- Output flange of a planetary actuator; it also holds the lower ends of the planets' pins.
- Datum: axis, output face z = 0, angles from x.
- Driven link: 8 mm spigot, six M2.5 screws on a 15 mm circle, first at −62°.
- Output bearing: thin steel rings, bore 20, z 2.8 to 6.8.
- Pins: 2.006 mm, r 6.6, at −92, 26.6 and 149.4°, down to z 5.5. Planets, 10.26 mm across, and their shims fill z 7.1 to 12.6.
- Steel back plate from z 12.6 holds the pins' upper ends. It must be joined rigidly and pass half the torque down.
- Sun bearing: 6 mm outside, z 4.6 to 7.1, with a 7.2 × 0.6 mm flange at its lower end.
- Fixed opening round the output: 21.8 mm.
- 7.5 N m peak, 840 N push upward, 80 °C. 1,500 yearly.

The thin bearing rings decide the material. An aluminium seat would outgrow them by 11e-6 × 10 × 60 = 0.007 mm on the radius when warm, against a fit of 0.002 mm. So the carrier is 42CrMo4, turned first for its bores, the 20 mm seat and a 21.2 mm shoulder that takes the push.

Milling clears 5.33 mm radius round each pin and leaves three pillars between the planets. They meet the back plate at z 12.6. An M2 screw runs up each one from a sink in the output face.

Screw friction alone would not hold half the torque. Each pillar therefore ends in a tenon, 2.98 mm across and 1 mm high, at r 7.9. It carries 3,750/(3 × 7.9) = 158 N on 3.2 mm² round the screw hole, or 50 MPa. Pin holes are 2.02 mm, so the pins slide in by hand and are bonded. Link threads are 5 mm deep.

The model, in build123d:

```python
"""Large output carrier. The tenons on its pillars take the back plate's share of the torque, and keep the planet pins upright."""

from math import cos, radians, sin
from build123d import *

SEAT = 0.002  # in the output bearings' inner rings, js5: thin rings bear no more
CLOSE = 0.01  # slid in by hand: the bearings' outer rings, the planet pins' free ends, the carrier's tenons, the rotor's journal
SLIP = 0.02  # slid on or bonded
STATOR_GAP = 0.05  # bonded in the cage's bore, which closes as the flange is shrunk on
EDGE, LEAD_IN = 0.2, 0.3
ROOM = 0.3  # between what turns and what stands
STACK_LEDGE = 0.45
FLOOR = 1.5
PILLAR_SINKS = {1.6: 3.7, 2.0: 4.5}
LAMINATION = 0.35
SHOE = 0.5
EPOXY, ENAMEL = 0.08, 0.025  # the slot coat; the wire's enamel, on its diameter
WIRE_GAP = 0.02
RIM_WIDTH = 0.8
MAGNET_SHARE = 0.9
MAGNET_OVERHANG = 0.3
BACK_IRON = 1.0
IRON_LIP = 0.5
MAGNET_TAIL = 0.8  # the magnets reach past the back iron's end, down to the Hall sensors
MODULE = 0.3
TIP_RELIEF = 0.06  # keeps the ring's tips out of the planets' root fillets
PLANETS, PLANET_WIDTH, PLANET_PLAY = 3, 5.0, 0.05
PIN_D = 2.0
PIN_GRIP = 1.6
PIN_HOLE_DEPTH = 2.1
SHIM = 0.2
SHOULDER, PRELOAD_SHIM, PLATE = 0.6, 0.3, 3.5
TENON = 1.0
TENON_EDGE = 0.15
RING_FLANGE = 1.3
SUN_BEARING, SUN_FLANGE = (3, 6, 2.5), (7.2, 0.6)  # MF63ZZ: bore, outside, width; flange across, thick
ET2216, ET2520 = (16, 22, 4), (20, 25, 4)
OUTPUT_HOLES, OUTPUT_PILOT = 6, 8.0
HUB_WALL = 0.7
ROTOR_COVER = 0.3
BOARD = 0.6
LEAD_SLOT = (4.8, 1.6)


class Unit:
    """What follows from a size's own numbers."""

    def __init__(self):
        self.home = Location((*self.at, 0))
        # Levels, from the rear cover's floor up
        self.floor_top = self.belly_z + FLOOR
        self.ring_z = self.floor_top - BOARD
        self.ring_flange_top = self.ring_z + RING_FLANGE
        self.lower_bearing_z = self.ring_z + 0.2
        self.shim_z = self.lower_bearing_z + self.bearing[2]
        self.carrier_z = self.shim_z + PRELOAD_SHIM
        self.planet_z = self.carrier_z + SHIM + PLANET_PLAY
        self.plate_z = self.planet_z + PLANET_WIDTH + PLANET_PLAY + SHIM
        self.plate_top, self.tenon_top = self.plate_z + PLATE, self.plate_z + TENON
        self.ring_top = self.plate_z + self.bearing[2]
        self.pin_z = self.carrier_z - PIN_GRIP
        self.sun_bearing_z = self.carrier_z - SUN_BEARING[2]
        self.rotor_bearing_z = self.plate_z + 0.4
        self.hub_z = self.ring_top + SHOULDER + ROOM
        self.hub_floor = self.plate_top + ROOM + HUB_WALL
        self.sun_z, self.sun_top = self.sun_bearing_z + 0.1, self.hub_floor - 0.1
        self.iron_top = self.deck - ROTOR_COVER
        self.magnet_z = self.ring_flange_top + ROOM
        self.iron_z = self.magnet_z + MAGNET_TAIL
        self.stack_z = self.iron_z + MAGNET_OVERHANG
        self.stack_top = self.stack_z + self.laminations * LAMINATION
        self.magnet_top = self.stack_top + MAGNET_OVERHANG
        self.cage_bottom = min(self.stack_z - 0.6, self.flange_z - 0.7)
        self.lead_z = self.stack_top + LEAD_SLOT[1] / 2 + 0.8
        # Radii, from the gears out
        self.sun, self.planet, self.ring = self.teeth
        self.pin_r = MODULE * (self.sun + self.planet) / 2
        self.sun_tip, self.planet_tip = tip_radius(self.sun, self.shift), tip_radius(self.planet, -self.shift)
        self.planet_room = self.planet_tip + 0.2
        self.ring_bore_r = MODULE * (self.ring / 2 - 1 - self.shift) + TIP_RELIEF
        self.spigot_r = self.bearing[0] / 2 + SEAT
        self.shoulder_r = self.bearing[0] / 2 + SHOULDER
        self.pillar_r, self.pillar_inner_r = self.bearing[0] / 2 - 0.1, self.pin_r * 0.6
        self.tenon_r = self.socket_d / 2 - CLOSE
        self.board_r = self.ring_r + 0.1
        self.magnet_r = self.stator_r - self.air_gap
        self.iron_r = self.magnet_r - self.magnet - SLIP
        self.iron_bore_r = self.iron_r - BACK_IRON
        self.lip_r = self.iron_bore_r - IRON_LIP
        self.cover_screw_r = (self.hub_r + 0.05 + self.head_r) / 2
        self.shoe_r = self.stator_r + SHOE
        self.rim_r = self.slot_r + RIM_WIDTH
        self.yoke_r = self.cage_bore_r - STATOR_GAP
        self.ledge_r = self.cage_bore_r - STACK_LEDGE
        self.cover_r = self.flange_r + self.cover_proud
        self.flat_r = rim_radius(self, self.rear) - 0.7  # seat of the lead clip
        # A coil: its two layers' distances from the tooth's middle, and the level at which its half-round heads begin
        self.wire_pitch = self.wire + ENAMEL
        self.layers = [self.tooth / 2 + EPOXY + self.wire_pitch / 2 + k * (self.wire + WIRE_GAP) for k in range(2)]
        self.coil_half = self.layers[1] + self.wire / 2
        self.head_z = self.coil_top - self.coil_half
        # Angles
        self.slots = len(self.winding)
        self.slot_pitch = 360 / self.slots
        self.tooth_angles = around(self.slots, self.tooth_angle)
        self.key_angle = self.tooth_angles[self.key_tooth]
        self.lead_slot = self.tooth_angles[self.lead_tooth] + self.slot_pitch / 2  # the stator's slot behind the leads' way out
        self.thermistor_slot = self.lead_slot - 2 * self.slot_pitch
        self.magnet_arc = MAGNET_SHARE * 360 / self.poles
        meshes = self.sun + self.ring  # a planet fits in at so many places round the sun
        self.planet_angles = [self.hub_angle + round(k * meshes / PLANETS) * 360 / meshes for k in range(PLANETS)]
        self.pillar_angles = [(a + b) / 2 for a, b in zip(self.planet_angles, [*self.planet_angles[1:], self.hub_angle + 360])]


def around(count, first=0):
    return [first + k * 360 / count for k in range(count)]


def polar(r, angle):
    return r * cos(radians(angle)), r * sin(radians(angle))


def tip_radius(teeth, shift):
    return MODULE * (teeth / 2 + 1 + shift)


def rim_radius(s, angle):
    return s.pad_r if any((angle - start) % 360 < end - start for start, end in s.pads) else s.flange_r


class Large(Unit):
    name, at, length, grams = "Large", (39.8, 0), 22.5, 190
    rated, peak, no_load_rpm = 2.5, 7.5, 320
    # Base: pads, tabs and feet run from one angle to another, tabs and feet to a level
    flange_r, pad_r, cover_proud, foot_r = 30.9, 32.1, 0.1, 29.2
    cover_z, flange_z, flange_top = 3.2, 4.2, 9.8
    pads, cover_pads, run_outs = [(-141, -122), (-67, -50), (39, 58), (113, 130)], [], ()
    tabs = [(-115, -87, 5.7), (-87, -70, 4.7), (-44, 2, 5.8), (68, 112, 5.7), (164, 198, 5.8), (198, 215, 4.7)]
    feet = [(-115, -109, 1.7), (-28, -22, 1.7), (97, 103, 1.7), (150, 156, 1.7)]
    post_r, posts, threaded_posts, bushes = 28.7, (-131, 49), (-61, 119), (-131, 49)
    side_post_r, side_posts, studs = 28.45, (-8, 170), (-73, 107)
    hole_r, cover_screws, m3_holes = 28.8, (-180, -144, -95, -18, 34, 93, 140), ()
    mounts = (-123, -49, 57, 131)
    side_screws, side_screw_z, side_screw_l = (-55.5, 42, 124.5), 7.4, 6
    belly_r, belly_z, belly_edge = 25.8, 1.7, 0
    # Cage and orange ring. Windows are (angle, width), each with its like opposite; the leads leave in place of one
    cage_r, cage_bore_r, cage_z, cage_top, orange_r, orange_hole, seam = 26.25, 23.55, 12.5, 20.9, 26.5, None, None
    skirt_r, register_r = 25.85, 24.45
    bore_edge = EDGE
    windows = [(-101, 7.6), (-80, 7.8), (-56, 5.8), (-41, 4.7), (-25.5, 6.0), (-9, 5.4), (10, 8.4), (30, 5.6), (44, 3.5), (59, 6.8)]
    window_z, window_top, stepped, rear, vents, vent_z = 13.3, 18.7, (-80,), 79, (-68.5, 111.5), 19.6
    top_holes = (-172, -153, -128, -109, -90, -72, -50, -28, -5, 11, 32, 53, 72, 91, 108, 131, 142, 153, 171)
    top_hole_d, spot_holes, top_pockets, top_notches = 1.6, (), (22,), (-18,)
    # Hub
    hub_r, hub_bore_r, hub_circle, hub_angle, pilot_ring_h = 13.8, 6.7, 20, -92, 1.7
    deck, head_r, cover_screw_angle, cover_seam = 20.3, 15.7, -88, -96
    # Stator
    tooth_angle, stator_r, slot_r, coil_top, wire, turns = -96.5, 16.1, 22.25, 20.2, 0.5, 20
    winding, parallel = "AaAaACcCcCBbBbaAaAacCcCBbBbB", {2: 16}  # lower case: connected the other way round
    laminations, tooth, slot_mouth, key_tooth, lead_tooth = 27, 1.4, 1.2, 9, 13
    # Rotor and gears
    poles, air_gap, magnet = 30, 0.25, 1.05
    teeth, shift, bearing = (11, 33, 77), 0.4, ET2520
    ring_r, ring_screw_r, ring_flange_r = 13.55, 15.0, 16.3
    pillar_screw_r, pillar_thread, socket_d = 7.9, 2.0, 3.0
    output_circle, output_thread, output_depth = 15, 2.5, 5.0


class Small(Unit):
    name, at, length, grams = "Small", (-23.9, -3), 20.5, 140
    rated, peak, no_load_rpm = 1.8, 5.5, 330
    # Base
    flange_r, pad_r, cover_proud, foot_r = 26.5, 27.4, 0.1, 26.6
    cover_z, flange_z, flange_top = 3.8, 4.6, 9.3
    pads = cover_pads = [(-76, 266)]
    run_outs = (-91,)  # a flat by which the rim runs smoothly into its one relief
    tabs = [(-142.5, -129, 6.7), (-98.5, -96, 6.3), (-96, -77, 5.5), (-40, -23, 6.4), (60, 77, 6.4), (185, 197, 6.4)]
    feet = [(-142.5, -139.5, 3.2), (-40, -34, 2.2), (60, 68, 2.2), (142, 150, 2.2)]
    post_r, posts, threaded_posts, bushes = 25.35, (-65, -12, 52, 135), (), ()
    side_post_r, side_posts, studs = None, (), ()
    hole_r, cover_screws, m3_holes = 25.0, (-139, -44, 15, 82, 157), (-110, 40, 179)
    mounts = ()
    side_screws, side_screw_z, side_screw_l = (-120, 31, 124), 7.1, 5
    belly_r, belly_z, belly_edge = 22.2, 0.2, 1.3
    # Cage and orange ring
    cage_r, cage_bore_r, cage_z, cage_top, orange_r, orange_hole, seam = 23.0, 20.7, 11.7, 18.5, 23.15, (-126.5, 1.0), (-126, -1.6)
    skirt_r, register_r = 22.7, 21.3
    bore_edge = LEAD_IN
    windows = [(-102, 7.6), (-80, 6.0), (-57, 4.4), (-45, 1.8), (-32, 5.6), (-1, 8.2), (21.5, 3.4), (38, 5.0), (54, 2.4)]
    window_z, window_top, stepped, rear, vents, vent_z = 12.3, 16.6, (), 100, (-67, 113), 17.5
    top_holes = (-170, -151, -119, -106, -71, -46, -24, -4, 14, 30, 40, 59, 79, 101, 153, 171)
    top_hole_d, spot_holes, top_pockets, top_notches = 1.4, (-89, 123), (-37, 133), (140,)
    # Hub
    hub_r, hub_bore_r, hub_circle, hub_angle, pilot_ring_h = 12.05, 5.95, 17.2, -90, 1.5
    deck, head_r, cover_screw_angle, cover_seam = 18.4, 13.9, -80, None
    # Stator
    tooth_angle, stator_r, slot_r, coil_top, wire, turns = -87, 14.3, 19.7, 18.1, 0.45, 19
    winding, parallel = "AaAacCcCcbBbBAaAacCcCBbBbB", {5: 18, 11: 24}
    laminations, tooth, slot_mouth, key_tooth, lead_tooth = 28, 1.5, 1.1, 8, 13
    # Rotor and gears
    poles, air_gap, magnet = 28, 0.2, 1.1
    teeth, shift, bearing = (14, 28, 70), 0.2, ET2216
    ring_r, ring_screw_r, ring_flange_r = 11.8, 13.2, 14.5
    pillar_screw_r, pillar_thread, socket_d = 6.2, 1.6, 2.5
    output_circle, output_thread, output_depth = 12, 2.0, 4.0


LARGE, SMALL = SIZES = Large(), Small()
BOTTOM = (Align.CENTER, Align.CENTER, Align.MIN)


def corners(section):
    """A section's points, with each chamfer opened into two."""
    points = []
    for before, here, after in zip(section[-1:] + section[:-1], section, section[1:] + section[:1]):
        at = Vector(*here[:2])
        ends = [at + (Vector(*p[:2]) - at).normalized() * here[2] for p in (before, after)] if len(here) > 2 else [at]
        points += [(p.X, p.Y) for p in ends]
    return points


def half_section(section):
    with BuildSketch(Plane.XZ) as sketch:
        Polygon(*corners(section), align=None)
    return sketch.sketch


def on_circle(r, angles, z):
    return [(*polar(r, angle), z) for angle in angles]


def from_underneath(places):
    return [Location(place, (180, 0, 0)) for place in places]


def carrier_section(s):
    """Output flange, bearing spigot, and the stock of the pillars. The bore, 8 H7, centres the driven link."""
    seat = SUN_BEARING[1] / 2 + CLOSE
    return [(OUTPUT_PILOT / 2, 0, LEAD_IN), (s.shoulder_r, 0, EDGE), (s.shoulder_r, s.lower_bearing_z), (s.spigot_r, s.lower_bearing_z),
            (s.spigot_r, s.carrier_z - EDGE), (s.pillar_r, s.carrier_z), (s.pillar_r, s.plate_z, EDGE), (s.pillar_inner_r, s.plate_z),
            (s.pillar_inner_r, s.carrier_z), (seat, s.carrier_z), (seat, s.sun_bearing_z + SUN_FLANGE[1], 0.1),
            (OUTPUT_PILOT / 2, s.sun_bearing_z + SUN_FLANGE[1])]


def output_hole_places(s):
    return on_circle(s.output_circle / 2, around(OUTPUT_HOLES, s.planet_angles[0] + 180 / OUTPUT_HOLES), 0)


L = LARGE
s = L

with BuildPart() as carrier:
    revolve(half_section(carrier_section(s)), Axis.Z)
    with Locations(on_circle(s.pillar_screw_r, s.pillar_angles, s.plate_z)):
        Cylinder(s.tenon_r, TENON, align=BOTTOM)
    chamfer(carrier.edges().group_by(Axis.Z)[-1], TENON_EDGE)
    with Locations(from_underneath(output_hole_places(s))):
        CounterSinkHole(s.output_thread / 2, s.output_thread / 2 + 0.1, s.output_depth, 90)
    with Locations(on_circle(s.pin_r, s.planet_angles, s.carrier_z)):
        Cylinder(s.planet_room, s.length, align=BOTTOM, mode=Mode.SUBTRACT)
        CounterSinkHole(PIN_D / 2 + CLOSE, PIN_D / 2 + EDGE, PIN_HOLE_DEPTH, 90)
    with Locations(from_underneath(on_circle(s.pillar_screw_r, s.pillar_angles, 0))):
        CounterSinkHole(s.pillar_thread / 2 + 0.1, PILLAR_SINKS[s.pillar_thread] / 2, counter_sink_angle=90)

result = carrier.part
```
